Four slanting stays brace the deck of an underwater vehicle against its base, and each end needs an anchor on a 15 mm HDPE plate. The stay ends in a fork 12 mm wide with a 4 mm gap, 10 mm deep beyond the pin. Its pin is an M5 bolt, parallel to the plate and 11 mm above it, with a nut 9.2 mm over corners. The stay leans 19 degrees from square to the plate, in the plane square to the pin, and pulls with up to 345 N when the vehicle is lifted. The anchors live in sea water, and 800 a year are needed.

Plastic is the weak side of this joint, so the pull goes into four M4 screws on 26 × 14 mm. Counting the tilt of the stay, the worst screw takes about 125 N, which a dozen millimetres of thread in HDPE can hold.

The foot is milled in one piece from aluminium: a pad of 36 × 24 × 3 mm with an upright lug. The lug is 3.5 mm thick to enter the 4 mm gap and 14 mm wide. Beside the 5.1 mm hole 31 mm² remain, so 345 N gives 11 MPa. Its upper corners are rounded by 6 mm and stay within the fork's throat as the stay leans.

With the pad only 3 mm thick, the button heads end at 5.2 mm, and the pin's nut passes 1.2 mm over them. All features except the pin hole are cut from above, which suits 800 a year.

CAD program (CadQuery, mm):

```python
"""Stay foot."""

import cadquery as cq

CLEAR = {2: 2.4, 2.5: 2.9, 3: 3.4, 4: 4.5, 5: 5.5, 6: 6.6, 8: 9, 10: 11}  # ISO 273 medium
FOOT_L = 36
FOOT_W = 24
FOOT_T = 3
FOOT_CORNER = 4
FOOT_HOLES = (26, 14)
LUG_T, LUG_W, LUG_H, LUG_R, LUG_PIN, PIN_HOLE_D = 3.5, 14, 18, 6, 11, 5.1
ON_FLOOR = (True, True, False)

lug = (
    cq.Workplane("XY")
    .box(LUG_T, LUG_W, LUG_H, centered=ON_FLOOR)
    .edges(">Z and |X")
    .fillet(LUG_R)
    .faces(">X")
    .workplane(origin=(0, 0, LUG_PIN))
    .hole(PIN_HOLE_D)
)

foot = (
    cq.Workplane("XY")
    .box(FOOT_L, FOOT_W, FOOT_T, centered=ON_FLOOR)
    .edges("|Z")
    .fillet(FOOT_CORNER)
    .faces(">Z")
    .workplane(origin=(0, 0, 0))
    .rarray(*FOOT_HOLES, 2, 2)
    .hole(CLEAR[4])
    .union(lug)
)

result = foot
```
